- Job: one of two toothed discs, side by side, that drive a robot's metal track.
- Track: hinge barrels 3.6 mm across at 7.5 mm pitch, with 0.05 mm of pin play. One turn must feed 150 mm. The teeth enter openings 3.2 mm wide.
- Hub: a 6.8 mm spigot with a flat 2.8 mm from the axis. The disc seats on a 10.8 mm shoulder and is clamped there.
- Twin disc: joined by three M3-threaded spacers, 5 mm across flats, on a 19 mm circle, the first in line with the hub's flat. Its teeth are centred on that same line, and the two rows must match. A 3 mm pin aligns the pair during assembly.
- Load: 1.2 N m with the motor stalled, or 50 N at the barrels, in either direction.
- Dry use, some grit. 4,000 a year; weight counts.

Feeding 150 mm a turn at 7.5 mm pitch means 20 teeth, on a pitch radius of 3.75 / sin 9° = 23.97 mm. The disc is stamped from 2 mm 5052-H32, which leaves 0.6 mm on each side in a 3.2 mm opening. A die repeats the tooth form at no extra cost per tooth.

Each gap is a round seat with 0.04 mm under the barrel and 0.25 mm of backlash on either side, so worn pins still drop in. The flanks follow the arc on which the next barrel swings in. Tips end at 53 mm diameter with 0.6 mm rounding.

The 7 mm hole is a D with its flat at 2.9 mm, giving 0.1 mm of play at the spigot. The disc fits one way only, with a tooth centred on the flat's line, like its twin. The play still lets it turn about 3° either way when centred, or 1.3 mm at the teeth, and up to 6.5° or 2.7 mm when it sits 0.1 mm off centre, so a pin through both discs must match the rows while the screws are tightened. Three windows save weight between the screw holes, and a 3 mm index hole takes the aligning pin.

CAD program (CadQuery, mm):

```python
"""Outer sprocket disc."""

from math import asin, cos, degrees, pi, radians, sin, sqrt
import cadquery as cq

M3_HOLE = 3.2
SHEET = 2
TEETH, TIP_D, TIP_ROUND = 20, 53, 0.6
SEAT_PLAY, BACKLASH = 0.04, 0.25  # under a barrel, and on each side of it for the pins' play
WINDOW_R, WINDOW_ANGLE, WINDOW_CORNER = (11.5, 19), 66, 1.5
STANDOFF_R, INDEX_R, INDEX_D = 9.5, 17.5, 3
SPROCKET_CLOCK = 308
SPIGOT_HOLE = 7
SPIGOT_HOLE_FLAT = 2.9
PITCH = 7.5
KNUCKLE_R = 1.8
CREST_ANGLE = 83
PITCH_R = PITCH / 2 / sin(pi / TEETH)


def polar(r, angle):
    return r * cos(radians(angle)), r * sin(radians(angle))


def arc_middle(centre, r, start, end):
    """Middle of the short arc about centre."""
    return centre + ((start - centre) + (end - centre)).normalized() * r


def disc_openings():
    """Windows, screw holes and index hole."""
    inner, outer = WINDOW_R
    half = WINDOW_ANGLE / 2
    outline = (
        cq.Workplane("XY")
        .moveTo(*polar(inner, -half))
        .lineTo(*polar(outer, -half))
        .threePointArc((outer, 0), polar(outer, half))
        .lineTo(*polar(inner, half))
        .threePointArc((inner, 0), polar(inner, -half))
        .close()
    )
    window = cq.Sketch().face(outline.val()).vertices().fillet(WINDOW_CORNER)
    windows = [window.moved(cq.Location((0, 0, 0), (0, 0, 1), angle)) for angle in (60, 180, 300)]
    screws = cq.Workplane("XY").polarArray(STANDOFF_R, 0, 360, 3).circle(M3_HOLE / 2).extrude(SHEET)
    index = cq.Workplane("XY").center(INDEX_R, 0).circle(INDEX_D / 2).extrude(SHEET)
    return cq.Workplane("XY").placeSketch(*windows).extrude(SHEET).union(screws).union(index)


def sprocket_sketch():
    """Each gap is a seat for a hinge barrel; its flanks are the arcs on which the next barrels swing in."""
    seat, step, shift = KNUCKLE_R + SEAT_PLAY, 360 / TEETH, degrees(BACKLASH / PITCH_R)
    first = (CREST_ANGLE - SPROCKET_CLOCK) % step
    swing, root, tip = PITCH - seat, PITCH_R - seat, TIP_D / 2
    spread = degrees(2 * asin(sqrt((swing ** 2 - (tip - PITCH_R) ** 2) / (4 * tip * PITCH_R))))

    def side(gap, s):
        """Points of one side of a gap, from its root to the tip."""
        angle = gap + s * shift
        pin, other = cq.Vector(*polar(PITCH_R, angle)), cq.Vector(*polar(PITCH_R, angle + s * step))
        bottom = cq.Vector(*polar(root, angle))
        flank = pin + (other - pin) * (seat / PITCH)
        top = cq.Vector(*polar(tip, angle + s * (step - spread)))
        return [bottom, arc_middle(pin, seat, bottom, flank), flank, arc_middle(other, swing, flank, top), top]

    outline = cq.Workplane("XY").moveTo(*polar(tip, first - shift - step + spread))
    for gap in (first + k * step for k in range(TEETH)):
        down, up = side(gap, -1), side(gap, 1)
        outline = (
            outline
            .threePointArc(down[3], down[2])
            .threePointArc(down[1], down[0])
            .threePointArc(polar(root, gap), up[0])
            .threePointArc(up[1], up[2])
            .threePointArc(up[3], up[4])
            .threePointArc(polar(tip, gap + step / 2), polar(tip, gap - shift + spread))
        )
    return (
        cq.Sketch()
        .face(outline.close().val())
        .vertices()
        .filter(lambda v: v.Center().Length > tip - 0.01)
        .fillet(TIP_ROUND)
    )


hole = SPIGOT_HOLE
flat = SPIGOT_HOLE_FLAT
half_flat = sqrt((hole / 2) ** 2 - flat ** 2)

spigot_hole = (
    cq.Workplane("XY")
    .moveTo(flat, -half_flat)
    .lineTo(flat, half_flat)
    .threePointArc((-hole / 2, 0), (flat, -half_flat))
    .close()
    .extrude(SHEET)
)

result = (
    cq.Workplane("XY")
    .placeSketch(sprocket_sketch())
    .extrude(SHEET)
    .cut(disc_openings())
    .cut(spigot_hole)
)
```
